A servo motor's rear bearing fixes the shaft lengthwise, so its outer ring must be clamped into the rear bracket from the rotor's side. There is no room for a tool there once the rotor is in place.

Measured from the bearing's front face, along the shaft:
- Bearing 35 mm outside. Only its outer ring may be pressed, not its shields. It stands 0.2 mm proud of the bracket's boss.
- Three M3 screws come through the bracket from behind, on a 45 mm circle, 120° apart. Their tips reach 3.8 mm forward of the face.
- The rotor begins 9 mm forward. Winding leads pass at a radius of 27 mm.
- Axial load 147 N either way, with the bracket at up to 90 °C.

Needed: 20,000 a year.

The screws are turned from behind, so this piece has to be their nut. That calls for steel, and a flat plate suits stamping: S355, 3 mm thick, then drilled, tapped and zinc plated. Three millimetres give an M3 thread six turns, and the screws end 0.8 mm past the plate.

The hole is 30 mm, so the plate laps the bearing's outer ring by 2.5 mm all round and stays off the shields. The ring stands proud of the boss, so tightening clamps the bearing before the plate can seat on the bracket.

A full disc out to the screws would crowd the leads all the way round. Three lobes with 3.5 mm radii reach 26 mm at the screws only, and the plate draws in to about 21 mm between them. A pull of 147 N puts at most 49 N on each screw.

The part in CadQuery (millimetres):

```python
"""Bearing retainer. Its front is z = 0, 3 mm forward of the bearing's front face; z points back to the bearing."""

import math
import cadquery as cq

RETAINER_ID, RETAINER_T, RETAINER_LOBE, RETAINER_FLANK = 30, 3, 3.5, 40  # three lobes
RETAINER_CIRCLE, RETAINER_ANGLES = 45, (90, 210, 330)


def polar(radius, angle):
    return radius * math.cos(math.radians(angle)), radius * math.sin(math.radians(angle))


def from_axis(edge):
    return math.hypot(edge.Center().x, edge.Center().y)


RETAINER_SPOTS = [polar(RETAINER_CIRCLE / 2, a) for a in RETAINER_ANGLES]


def retainer_corners():
    tip = RETAINER_CIRCLE / 2 + RETAINER_LOBE / polar(1, RETAINER_FLANK)[0]
    waist = polar(tip, RETAINER_FLANK)[0] / polar(1, 60 - RETAINER_FLANK)[0]
    return [corner for a in RETAINER_ANGLES for corner in (polar(tip, a), polar(waist, a + 60))]


# the waists lie inside the screw circle, the lobe tips outside it
retainer = (
    cq.Workplane("XY")
    .polyline(retainer_corners())
    .close()
    .extrude(RETAINER_T)
    .edges("|Z")
    .filter(lambda e: from_axis(e) < RETAINER_CIRCLE / 2)
    .fillet(RETAINER_ID / 2)
    .edges("|Z")
    .filter(lambda e: from_axis(e) > RETAINER_CIRCLE / 2)
    .fillet(RETAINER_LOBE)
    .faces(">Z")
    .workplane(origin=(0, 0, 0))
    .hole(RETAINER_ID)
    .pushPoints(RETAINER_SPOTS)
    .hole(3)  # M3 through
)

result = retainer
```
